In a servo's third reduction, a 10-tooth pinion drives this wheel 3 to 1. The pinion is hardened steel, module 0.35, 20 degrees, shift +0.15, on centres of 7.0 mm.

The wheel passes its torque to a second pinion by that pinion's hardened stub: 2.63 mm across, 1.7 mm long, with the teeth as a shoulder above it. The joint must not slip at 145 mN m, the torque when the steering jams.

Measured from the wheel's underside, a neighbouring wheel turns 0.2 mm below and a gear's flat face lies 2.5 mm above. The end of another pinion, 0.05 mm below, carries the gear. The housing leaves a round space of 11.5 mm.

Play in this mesh is felt at the steering, so keep it small. Grease is present. The yearly number is 200,000.

Thirty teeth give the ratio. A shift of -0.15 balances the pinion's and keeps the centres at 7.0 mm; the wheel is then 11.1 mm across and clears the housing by 0.2 mm all round.

Jammed, each tooth takes 145 mN m / 5.25 mm = 28 N. Over 1.55 mm at the bevelled tips, with a form factor of 0.3, that is about 170 MPa, which brass carries. Brass also cuts quickly and runs well against hardened steel.

The blank is turned, reamed to 2.60 mm, and its teeth hobbed on the bore. It is a plain plate 1.7 mm thick, as long as the stub, so the tool passes through. The bore is 0.03 mm tight. The joint needs 145 / 1.3 = 110 N of friction, or about 90 MPa of pressure at a friction of 0.1; this press strains the bore by about 1 %, enough to bring the brass to yield.

The teeth are thinned by only 0.03 module to limit play. Their upper ends are bevelled.

The model, in CadQuery:

```python
"""Third wheel."""

from math import acos, cos, pi, radians, sin, tan
import cadquery as cq


class Gear:
    """Involute teeth, and the heights of their two faces above the bench."""

    def __init__(
        self,
        module,
        teeth,
        shift,
        low,
        high,
        thinning=0.06,  # of a module, for backlash
        pressure_angle=20,
    ):
        self.module = module
        self.teeth = teeth
        self.shift = shift
        self.low = low
        self.high = high
        self.thinning = thinning
        self.pressure_angle = pressure_angle

    @property
    def tip_d(self):
        return self.module * (self.teeth + 2 + 2 * self.shift)

    @property
    def root_d(self):
        return self.module * (self.teeth - 2.5 + 2 * self.shift)

    @property
    def width(self):
        return self.high - self.low

    @property
    def backlash(self):
        return self.thinning * self.module


CLOSE = 0.03
THIRD_WHEEL = Gear(0.35, 30, -0.15, 22.3, 24.0, CLOSE)
LARGE_SEAT = 2.6
THIRD_BEVEL = (0.3, 0.15)
EDGE = 0.1


def toothed(gear):
    """The outline of a gear, with a tooth on +x. Flanks run radially under the base circle."""
    alpha = radians(gear.pressure_angle)
    pitch_r = gear.module * gear.teeth / 2
    base_r, root_r, tip_r = pitch_r * cos(alpha), gear.root_d / 2, gear.tip_d / 2
    thickness = gear.module * (pi / 2 + 2 * gear.shift * tan(alpha)) - gear.backlash
    middle_r = (base_r + tip_r) / 2

    def polar(r, angle):
        return r * cos(angle), r * sin(angle)

    def flank(r, side, turn):
        roll = acos(min(base_r / r, 1))
        angle = turn + side * (thickness / (2 * pitch_r) + tan(alpha) - alpha - tan(roll) + roll)
        return polar(r, angle)

    step = 2 * pi / gear.teeth
    outline = cq.Workplane("XY").moveTo(*flank(root_r, -1, 0))
    for turn in (k * step for k in range(gear.teeth)):
        outline = (
            outline.lineTo(*flank(base_r, -1, turn))
            .threePointArc(flank(middle_r, -1, turn), flank(tip_r, -1, turn))
            .threePointArc(polar(tip_r, turn), flank(tip_r, 1, turn))
            .threePointArc(flank(middle_r, 1, turn), flank(base_r, 1, turn))
            .lineTo(*flank(root_r, 1, turn))
            .threePointArc(polar(root_r, turn + step / 2), flank(root_r, -1, turn + step))
        )
    return outline.close()


def bevel_ring(gear, top, width, drop):
    """What the lathe takes off the upper ends of the teeth."""
    tip_r = gear.tip_d / 2
    return (
        cq.Workplane("XZ")
        .polyline([(tip_r - width, top), (tip_r + width, top - 2 * drop), (tip_r + width, top)])
        .close()
        .revolve(360, (0, 0, 0), (0, 1, 0))
    )


gear = THIRD_WHEEL
bore = LARGE_SEAT
bevel = THIRD_BEVEL

result = (
    toothed(gear)
    .extrude(gear.width)
    .faces(">Z")
    .workplane(origin=(0, 0, 0))
    .cskHole(bore, bore + 2 * EDGE, 90)
    .cut(bevel_ring(gear, gear.width, *bevel))
)
```
